The shaft of a small outdoor turbine generator carries a magnet rotor between two bearings and the blade hub on its open end. From its rear end, a bearing of 15 mm bore fills 0 to 11 mm (its ring's shoulder is 21.4 mm across), a steel rotor core of 20 mm bore is pressed on from the rear and fills 25 to 45 mm, and a bearing of 17 mm bore (shoulder 24.4 mm) fills 65 to 77 mm; a hub bored 17 mm bears on that last ring, and a plain M16 x 2 nut clamps 16 to 20 mm of hub and washer. Braking puts 9.5 N m through it, and the blades add 150 N endwise and 100 N sideways at 92 mm.

Rain reaches the hub end, so the shaft is turned from stainless steel 304, and the journals and hub seat are ground between centres.

Diameters rise from both ends to a 23 mm collar, which stops the rotor core on one side and the front bearing on the other. The core's seat is knurled to 20.08 mm. Over 18 mm of contact, braking shears it at only 950 / (π x 20 x 18) = 0.8 MPa. A 19.5 mm neck gives the rear bearing its shoulder and lets the core pass.

The journals are 0.005 mm over their rings. The hub seat is 16.96 mm, so the front bearing slides over it freely before it presses home. Reliefs at the three shoulders let the parts seat fully.

An undercut 3 mm wide and 13 mm across ends the thread, so the nut can run right down to the step at 92 mm. The 113 mm length leaves a full nut beyond 20 mm of hub.

CAD program (OpenSCAD, mm):

```openscad
// Shaft.

$fn = 96;

CUP_H = 32;
JOINT_GAP = 1.2;
BOSS_H = 42;
// ISO 15 bearing 6203-2RS; clearance C3, as both rings are pressed
FRONT_BORE = 17;
FRONT_W = 12;
BEARING_SUNK = 3.2;
FOOT_H = 12;
// ISO 15 bearing 6202-2RS, clearance C3
REAR_BORE = 15;
REAR_W = 11;
WASHER_SEAT = 38.7;
WASHER_H = 1.7;
STACK = 20;
SEAT_DEPTH = 12;
THREAD_D = 16;
THREAD_L = 21;
// in place of a run-out at the step, so that the nut runs right down
UNDERCUT_D = 13;
UNDERCUT_W = 3;
// seat for a hub bored 17, whose collar, 24 across and 4 long, bears on the bearing's inner ring
NOSE_D = 16.96;
NOSE_L = 15;
JOURNAL_PRESS = 0.005;  // k5
// the rotor's seat is knurled
COLLAR_D = 23;
SEAT_D = 20;
SEAT_PRESS = 0.08;
NECK_D = 19.5;
RELIEF_W = 2;
RELIEF_DEEP = 0.25;
CHAMFER = 0.5;
TIP_CHAMFER = 1.3;
// DIN 332 A2
CENTRE_D = 2;
CENTRE_MOUTH = 4.25;
CENTRE_L = 4.5;
REAR_Z = FOOT_H + CUP_H;
FRONT_Z = REAR_Z + JOINT_GAP;
STACK_Z = REAR_Z - SEAT_DEPTH;
BEARING_SEAT = BOSS_H - BEARING_SUNK - FRONT_W;
SHAFT_Z = REAR_Z - WASHER_SEAT + WASHER_H;
S_SEAT = STACK_Z - SHAFT_Z;
S_COLLAR = S_SEAT + STACK;
S_JOURNAL = FRONT_Z + BEARING_SEAT - SHAFT_Z;
S_NOSE = S_JOURNAL + FRONT_W;
S_THREAD = S_NOSE + NOSE_L;
SHAFT_L = S_THREAD + THREAD_L;
eps = 0.01;

rear = (REAR_BORE + JOURNAL_PRESS) / 2;
front = (FRONT_BORE + JOURNAL_PRESS) / 2;
neck = NECK_D / 2;
seat = (SEAT_D + SEAT_PRESS) / 2;
collar = COLLAR_D / 2;
nose = NOSE_D / 2;
thread = THREAD_D / 2;

// Half section of a centre hole, its mouth at the origin
module centre() {
    tip = CENTRE_L + CENTRE_D / 2 * tan(31);
    polygon([
        [-eps, -eps], [CENTRE_MOUTH / 2, -eps], [CENTRE_MOUTH / 2, 0],
        [CENTRE_D / 2, (CENTRE_MOUTH - CENTRE_D) / 2 * tan(60)],
        [CENTRE_D / 2, CENTRE_L], [0, tip], [-eps, tip]
    ]);
}

module shaft() {
    rotate_extrude()
        difference() {
            polygon([
                [0, 0], [rear - CHAMFER, 0], [rear, CHAMFER], [rear, REAR_W],
                [neck, REAR_W], [neck, S_SEAT - 1], [seat, S_SEAT],
                [seat, S_COLLAR], [collar, S_COLLAR], [collar, S_JOURNAL],
                [front, S_JOURNAL], [front, S_NOSE], [nose, S_NOSE],
                [nose, S_THREAD - nose + thread], [thread, S_THREAD],
                [thread, SHAFT_L - TIP_CHAMFER], [thread - TIP_CHAMFER, SHAFT_L], [0, SHAFT_L]
            ]);

            // reliefs at the three shoulders, and the thread's undercut
            for (p = [[rear, REAR_W - RELIEF_W / 2],
                      [seat, S_COLLAR - RELIEF_W / 2],
                      [front, S_JOURNAL + RELIEF_W / 2]])
                translate(p)
                    square([2 * RELIEF_DEEP, RELIEF_W], center = true);
            translate([thread, S_THREAD + UNDERCUT_W / 2])
                square([THREAD_D - UNDERCUT_D, UNDERCUT_W], center = true);

            centre();
            translate([0, SHAFT_L])
                mirror([0, 1])
                    centre();
        }
}

shaft();
```
